- Drives a 15 mm wide HTD 5M belt from a servo motor; 20 teeth.
- Shaft: 14 mm, with a 5 mm key that stands 2 mm proud. It reaches 18 mm out of the mounting plate. The key has round ends, is 25 mm long and starts 1 mm behind the shaft's tip.
- The belt's middle runs 11 mm in front of that plate.
- Torque: 3.5 N m at peak, in both directions, with frequent reversals.
- The belt must slip off toward the front once the motor is raised a few millimetres. The other pulley has flanges on both sides.
- The pulley must come off the shaft for service.
- Closed box, dry. Make 300 a year.

Because the other pulley guides the belt on both sides, this one needs a flange only at the plate. Its front is left open, so the belt slips off. The flange is 36 across and 2 thick, in one piece with the pulley, and the teeth are 16 mm long for the 15 mm belt.

The blank is turned from 6061-T6, the teeth are milled and the keyway is broached. The aluminium stays bare, so wear of the teeth is to be tested. The key sees 3.5 / 0.007 = 500 N over about 13 x 2 mm of straight flank, or 19 MPa, which aluminium bears.

Reversals would rattle a loose key, so one M3 set screw presses on the key and a second on the shaft, a quarter turn round. Both holes start in the bottom of a tooth groove. There are 3.85 mm of metal over the keyway there, and the screws sink below the groove, clear of the belt.

The model, in CadQuery:

```python
"""Motor pulley. Open toward the front, so that the belt slips on and off.

z counts toward the front from the flange's back, which runs 1 mm in front of the mounting plate.
"""

import math

import cadquery as cq

LEAD_IN = 0.5
TEETH = 20
PULLEY_D = 30.7
GROOVE_R = 1.6
TOOTH_DEPTH = 2.2
TIP_R = 0.4
PULLEY_L = 20
FLANGE_D = 36
FLANGE_T = 2
MOTOR_END = (14, 5, 3, 2.3, 25)


def pulley_teeth(length):
    return (
        cq.Workplane("XY")
        .circle(PULLEY_D / 2)
        .extrude(length)
        .polarArray(PULLEY_D / 2 + GROOVE_R, 0, 360, TEETH)
        .slot2D(2 * TOOTH_DEPTH + 2 * GROOVE_R, 2 * GROOVE_R)
        .cutBlind(length)
        .edges("|Z")
        .filter(lambda e: abs(math.hypot(e.Center().x, e.Center().y) - PULLEY_D / 2) < 1e-4)
        .fillet(TIP_R)
    )


bore, key, _, hub_depth, _ = MOTOR_END
length = PULLEY_L - FLANGE_T

part = (
    cq.Workplane("XY")
    .circle(FLANGE_D / 2)
    .extrude(FLANGE_T)
    .union(pulley_teeth(length - FLANGE_T).translate((0, 0, FLANGE_T)))
    .faces("<Z")
    .workplane(origin=(0, 0, 0))
    .hole(bore)
    .edges("%CIRCLE")
    .filter(lambda e: abs(e.radius() - bore / 2) < 1e-4)
    .chamfer(LEAD_IN)
)

keyway = cq.Workplane("XY").box(bore / 2 + hub_depth, key, length, centered=(False, True, False))
screw_x = cq.Workplane("YZ", origin=(0, 0, PULLEY_L / 2)).circle(3 / 2).extrude(PULLEY_D / 2)
screw_y = cq.Workplane("XZ", origin=(0, 0, PULLEY_L / 2)).circle(3 / 2).extrude(-PULLEY_D / 2)

result = part.cut(keyway).cut(screw_x).cut(screw_y)
```
